- Protects motor leads where they pass through a metal bearing carrier inside a robot joint.
- Datum: the face on which the grommet's upper end rests. The carrier's slot below it is 15 × 8 mm with round ends, and 8 mm deep.
- In half of the joints the datum lies at the bottom of a recess, 17 × 10 mm with round ends and 2 mm deep. The same grommet must fit both kinds.
- Through it pass three motor leads up to AWG18 and five sensor leads of AWG28.
- It is pushed in from the datum side, before the leads are threaded. The far side can't be reached afterwards, and it must not work loose under vibration.
- The motor beside it runs warm. Its windings begin 1 mm beyond the slot's far end.
- In the joints without the recess, an encoder ring turns 2 mm above the datum and overhangs the slot's edge by 1 mm.
- 6,000 a year, six to a robot.

It must snap in from one side and stay there, which suits a soft moulding. EPDM stands the warmth beside the motor.

The body is 8 mm long, like the slot, and moulded 0.2 mm oversize all round, so it sits squeezed and doesn't rattle. A head 1 mm thick reaches 0.8 mm past the slot's edge and stops it. At 16.6 × 9.6 mm it also drops into the recess of the thicker carriers. In the others it stays 1 mm under the encoder ring.

At the far end a barb reaches 0.5 mm past the slot and springs out behind it. A 0.6 mm chamfer narrows its nose to 7.8 mm, which enters the 8 mm slot and guides the rest through. The nose is only 0.8 mm long, and so ends 0.2 mm short of the windings.

The opening is 13 × 6 mm, which leaves 1 mm of rubber between the leads and the slot's edge.

The model, in CadQuery:

```python
"""Lead grommet. Lines the carrier's slot, into which it is squeezed until its barb springs out on the motor's side."""

import cadquery as cq

LEAD_SLOT = (7, 8)  # between centres, wide
LINER, LINER_LENGTH, LINER_HEAD, LINER_SQUEEZE = 1, 8, 0.8, 0.2
LINER_BARB, LINER_NOSE, LINER_LEAD = 0.5, 0.8, 0.6  # the barb's reach past the slot's edge, its length and its lead-in

centres, width = LEAD_SLOT


def slot(proud, z, length):
    wide = width + 2 * proud
    return cq.Workplane("XY", origin=(0, 0, z)).slot2D(centres + wide, wide, 90).extrude(length)


bore = width - 2 * LINER
grommet = (
    slot(LINER_HEAD, 0, LINER)
    .union(slot(LINER_SQUEEZE, 0, -LINER_LENGTH))
    .union(slot(LINER_BARB, -LINER_LENGTH, -LINER_NOSE))
    .faces("<Z").edges().chamfer(LINER_LEAD)
    .faces(">Z").workplane(origin=(0, 0, 0))
    .slot2D(centres + bore, bore, 90).cutThruAll()
)

result = grommet
```
